One fastener has to join the pivot of a hand lever to its frame for good. Measure from the frame's middle plane. The two steel walls are 1.6 mm thick, with outer faces at 11 mm on either side and 5 mm holes. Between them sits a hardened bush with a 5 mm bore; the lever turns on it, and it takes the bending.

A soft grip covers the walls out to 13.5 mm. On the near side it has a 6.6 mm hole, on the far side a 9 mm one for a tool. The grip mustn't be squeezed, and nothing may stand out on the far side, where the hand lies.

The lever loads the pivot with 3.1 kN at worst, shared by both walls. Damp surroundings, 50,000 a year. The joint never needs to be opened.

A permanent joint at this number calls for a rivet: one cold-headed piece, no thread to come loose. With the bush taking the bending, the shank is mainly sheared: 3100 / (2 x 18.9) = 82 MPa on a 4.9 mm diameter. So 23MnB4 can stay unhardened, and its tail can be spun over.

Under the 8 mm head is a neck, 6.5 mm thick and 2.5 mm long. It passes through the grip and bears on the near wall, so the spinning force goes into steel and not into the soft cover. The head ends up against the grip's skin and hides the hole.

On the far side the tail is spun to 6.8 mm across and 1.2 mm high. It finishes 1.3 mm below the grip's surface, out of the hand's way. The rivet is blackened before fitting.

CAD program (CadQuery, mm):

```python
"""Main rivet. As set: the neck bears on the near wall and the spun tail on the far one.

z runs along the rivet, out of the near side. z = 0 is the head's underside, 13.5 from the frame's middle plane.
"""

import cadquery as cq

END_HOLE = 5
PIN_PLAY = 0.1
FRAME_W = 22
GRIP_W = 27
PIN_END_D = END_HOLE - PIN_PLAY
RIVET_NECK_D, RIVET_NECK_L, RIVET_TAIL_D, RIVET_TAIL_H = 6.5, (GRIP_W - FRAME_W) / 2, 6.8, 1.2
RIVET_HEAD_D, RIVET_HEAD_H, RIVET_DOME = 8, 1.8, 0.2
RIVET_BODY = [(0, RIVET_HEAD_H), (RIVET_HEAD_D / 2, RIVET_HEAD_H - RIVET_DOME), (RIVET_HEAD_D / 2, 0),
              (RIVET_NECK_D / 2, 0), (RIVET_NECK_D / 2, -RIVET_NECK_L), (PIN_END_D / 2, -RIVET_NECK_L)]

wall = -RIVET_NECK_L - FRAME_W

result = (
    cq.Workplane("XZ")
    .polyline([*RIVET_BODY, (PIN_END_D / 2, wall), (RIVET_TAIL_D / 2, wall),
               (RIVET_TAIL_D / 2, wall - RIVET_TAIL_H), (0, wall - RIVET_TAIL_H)])
    .close()
    .revolve(360, (0, 0), (0, 1))
    # outer rims of the head and the tail
    .edges("%CIRCLE").edges(">Z or <Z")
    .fillet(0.8)
)
```
